Two joints of a robot arm are driven by toothed belts, and both motors take this same pulley: 800 a year. The belts are HTD 5M, 9 mm wide, and run to wheels of 32 and 40 teeth, for ratios of 1 to 1 and 1.25 to 1. Measured from the motor's flange, the 14 mm shaft has a collar at 4 mm and ends at 30 mm, with a 5 mm key and an M5 thread in its end; the belt's centre runs at 25 mm. A flat steel disc under the end screw clamps the pulley and guides the belt's outer side. Torque peaks at 5.7 N m, at up to 4,000 rpm, in a clean, closed housing.

Both ratios give 32 teeth, a pitch diameter of 32 × 5 / π = 50.9 mm. At 5.7 N m the belt pulls 5.7 / 0.0255 = 224 N, light enough for 6061 aluminium, which also keeps the motor's inertia low. The part is turned, then toothed and keyed.

It is 26.5 mm long, from the shaft's collar to 0.5 mm past the shaft's end, so the disc clamps the pulley against the collar and not against the shaft. The toothed land is 11 mm wide and gives the belt 1 mm each side. Only the inner side has a rim, 55 mm across, just above the belt's back. The outer side stays open, so the teeth can be cut from there, and the disc then closes it.

Behind the rim the hub is 26 mm in diameter, which leaves 3.4 mm at the keyway's corners.

CAD program (CadQuery, mm):

```python
"""Motor pulley. Its outer face, 30.5 mm from the motor's flange, is z = 0; the motor lies toward -z."""

import math
import cadquery as cq

LEAD = 0.5  # lead-in chamfer
SHAFT, SPIGOT_H = 14, 3  # of the motor
KEY_W, KEY_DEPTH = 5, 2.3  # DIN 6885: width, depth in the hub
BELT_PITCH = 5
BELT_LAND = 0.57
PULLEY_TEETH = 32
PULLEY_RIM, PULLEY_W, PULLEY_RIM_T, PULLEY_HUB = 55, 11, 1.5, 26
GROOVE_W, GROOVE_DEPTH = 3.175, 2.2
PULLEY_END = 30.5  # outer face of a motor's pulley, from the motor's flange
MOTOR_PULLEY_L = PULLEY_END - SPIGOT_H - 1

pitch_radius = PULLEY_TEETH * BELT_PITCH / (2 * math.pi)
r = pitch_radius - BELT_LAND
groove_radius = r - GROOVE_DEPTH + GROOVE_W / 2  # to the centre of a groove's round floor
back = -PULLEY_W - PULLEY_RIM_T

toothed = cq.Workplane("XY").circle(r).extrude(-PULLEY_W).faces(">Z").edges().chamfer(0.3)
rim = (
    cq.Workplane("XY", origin=(0, 0, back))
    .circle(PULLEY_RIM / 2)
    .extrude(PULLEY_RIM_T)
    .edges("%CIRCLE")
    .chamfer(0.3)
)
hub = (
    cq.Workplane("XY", origin=(0, 0, -MOTOR_PULLEY_L))
    .circle(PULLEY_HUB / 2)
    .extrude(MOTOR_PULLEY_L + back)
    .faces("<Z")
    .edges()
    .chamfer(LEAD)
)
bore = (
    cq.Workplane("XY", origin=(0, 0, -MOTOR_PULLEY_L))
    .circle(SHAFT / 2)
    .extrude(MOTOR_PULLEY_L)
)
wheel = (
    toothed.union(rim)
    .union(hub)
    .cut(bore)
    .edges(cq.selectors.RadiusNthSelector(0))
    .chamfer(LEAD)
)

grooves = (
    cq.Workplane("XY")
    .polarArray(groove_radius + 1, 0, 360, PULLEY_TEETH)
    .slot2D(2 + GROOVE_W, GROOVE_W)
    .extrude(-PULLEY_W + 0.2)
)
keyway = cq.Workplane("XY", origin=(0, 0, -MOTOR_PULLEY_L)).box(
    SHAFT / 2 + KEY_DEPTH, KEY_W, MOTOR_PULLEY_L, centered=(False, True, False)
)

result = wheel.cut(grooves).cut(keyway)
```
